A field robot's computer and controllers sit in a drawer behind its front panel. Design the carrier that joins them to the panel.

- Datum: the panel's back face (y rearward), the body's middle (x to the left), the window sill (z up).
- Window: 256 wide, 123 high. The sill's rear face is at y 12.
- Fixed grooves, 6 deep and 2.4 high from z 3, have their backs at x -115.5 and 95.5. They run from y 14 to 170, with flared mouths.
- Panel screws: M4 at x 90, z 15, 63 and 111.
- Computer (340 g), M3 feet: (-92.9, 20), (-92.9, 100), (-7.1, 22.5), (-7.1, 96.2).
- Gyro (110 g), M3 feet: (36, 22), (36, 58).
- Two boards, holes 36 x 44, centred at (-60, 135) and (10, 135), need 8 mm beneath.
- A fan fills x 0 to 60 behind the panel.
- A battery tray begins at y 171.
- Leads allow 120 mm of travel; a removable stop must act before that.
- One a year.

The load is under a kilogram or so, and the grooves take a 2 mm edge with 0.4 mm play. That points to one piece of 2 mm 5052-H32, laser-cut and bent.

The floor itself is the slide. Its right edge runs in one groove over the full length. On the left only the tail, behind the wall, reaches the other groove. Both rear corners are chamfered 4 mm to find the flared mouths.

A wall at x 76 stands clear of the fan and rises to z 120, 3 mm under the window's top. Its front edge turns outward into a flange for the three panel screws, with clinched M4 nuts, so the panel comes off from outside. A 3 mm relief separates wall and tail.

A thumb screw at y 112 reaches below the sill's top and meets its rear face after 112 - 2 - 12 = 98 mm of travel. Taking it out frees the drawer. The boards stand on pressed-in standoffs.

CAD program (FreeCAD, mm):

```python
"""Drawer chassis. A tray, a wall and a flange for the front panel; the origin is on its underside, in the body's middle, 52 behind the panel's back face and 3 above the sill.
CHASSIS_Z, CHASSIS_TOP and the heights in CHASSIS_SCREWS count from the ground, 165 below the sill."""

import FreeCAD as App
import Part
from FreeCAD import Vector

CLEARANCE = {2: 2.4, 2.5: 2.9, 3: 3.4, 4: 4.5, 5: 5.5, 6: 6.6, 8: 9}  # ISO 273 medium
STANDOFF_D = 4.2
CLINCH_D = 5.4
UP = Vector(0, 0, 1)
FRONT = Vector(0, -1, 0)
SIDES = (-1, 1)  # the rover's right, then its left
FRAME_FRONT = -52
CHASSIS_T, CHASSIS_Z, CHASSIS_TOP, CHASSIS_WALL_X, CHASSIS_WALL_END, CHASSIS_REAR = 2, 168, 285, 76, 55, 112
CHASSIS_EDGES, CHASSIS_RELIEF = (-115, 95), 3  # both run in grooves
CHASSIS_SCREWS = [(90, z) for z in (180, 228, 276)]
DRAWER_STOP_AT = (55, 60)
RAMP_H = 4
COMPUTER_AT, GYRO_AT, GYRO_FEET = (-50, 8), (36, -12), 36
COMPUTER_FEET = [(-42.9, -40), (-42.9, 40), (42.9, -37.5), (42.9, 36.2)]  # PC/104
HEAD_BOARDS_AT = ((-60, 83), (10, 83))
AXIS_BOARD_HOLES = (36, 44)


def corners(size, centre=(0, 0)):
    return [(centre[0] + a * size[0] / 2, centre[1] + b * size[1] / 2) for a in SIDES for b in SIDES]


def drilled(places, d, depth, way=UP):
    """Cylinders to cut holes with, down from each place; way points out of the hole's mouth."""
    return [Part.makeCylinder(d / 2, depth, place, way * -1) for place in places]


def clearance(places, size, depth):
    return drilled(places, CLEARANCE[size], depth)


def folded(thickness, radius, start, corner, end):
    """The section of a sheet with one square bend, whose middle runs through the points."""
    u, v = (start - corner).normalize(), (end - corner).normalize()
    h, setback = thickness / 2, radius + thickness / 2
    centre = corner + (u + v) * setback
    out = (u + v).normalize() * -1
    outer = (corner - v * h + u * setback, centre + out * (radius + thickness), corner - u * h + v * setback)
    inner = (corner + u * h + v * setback, centre + out * radius, corner + v * h + u * setback)
    edges = [
        Part.LineSegment(start - v * h, outer[0]).toShape(),
        Part.Arc(*outer).toShape(),
        Part.LineSegment(outer[2], end - u * h).toShape(),
        Part.LineSegment(end - u * h, end + u * h).toShape(),
        Part.LineSegment(end + u * h, inner[0]).toShape(),
        Part.Arc(*inner).toShape(),
        Part.LineSegment(inner[2], start + v * h).toShape(),
        Part.LineSegment(start + v * h, start - v * h).toShape(),
    ]
    return Part.Face(Part.Wire(edges))


TRAY_SCREWS = [(COMPUTER_AT[0] + x, COMPUTER_AT[1] + y) for x, y in COMPUTER_FEET] + [(GYRO_AT[0], GYRO_AT[1] + s * GYRO_FEET / 2) for s in SIDES]
HEAD_BOARD_FEET = [foot for centre in HEAD_BOARDS_AT for foot in corners(AXIS_BOARD_HOLES, centre)]

half, wall, start, flange, (right, left) = CHASSIS_T / 2, CHASSIS_WALL_X + CHASSIS_T / 2, FRAME_FRONT + 8, 5, CHASSIS_EDGES
bend, tab = CHASSIS_WALL_X - CHASSIS_T, CHASSIS_WALL_END + CHASSIS_RELIEF

tray = folded(
    CHASSIS_T, CHASSIS_T,
    Vector(right, CHASSIS_WALL_END, half),
    Vector(wall, CHASSIS_WALL_END, half),
    Vector(wall, CHASSIS_WALL_END, CHASSIS_TOP - CHASSIS_Z),
).extrude(FRONT * (CHASSIS_WALL_END - start))

panel_flange = folded(
    CHASSIS_T, CHASSIS_T,
    Vector(wall, start, flange),
    Vector(wall, FRAME_FRONT + half, flange),
    Vector(100, FRAME_FRONT + half, flange),
).extrude(UP * (CHASSIS_TOP - CHASSIS_Z - flange))

outline = [
    (right, CHASSIS_WALL_END), (bend, CHASSIS_WALL_END), (bend, tab), (left, tab),
    (left, CHASSIS_REAR - RAMP_H), (left - RAMP_H, CHASSIS_REAR),
    (right + RAMP_H, CHASSIS_REAR), (right, CHASSIS_REAR - RAMP_H),
]
tail = Part.Face(Part.makePolygon([Vector(x, y, 0) for x, y in outline + outline[:1]])).extrude(UP * CHASSIS_T)

part = tray.fuse([panel_flange, tail]).removeSplitter()

holes = drilled([Vector(x, FRAME_FRONT, z - CHASSIS_Z) for x, z in CHASSIS_SCREWS], CLINCH_D, CHASSIS_T, FRONT)
holes += drilled([Vector(*DRAWER_STOP_AT, CHASSIS_T)], CLINCH_D, CHASSIS_T)
holes += clearance([Vector(x, y, CHASSIS_T) for x, y in TRAY_SCREWS], 3, CHASSIS_T)
holes += drilled([Vector(x, y, CHASSIS_T) for x, y in HEAD_BOARD_FEET], STANDOFF_D, CHASSIS_T)

result = part.cut(holes)
Part.show(result)
```
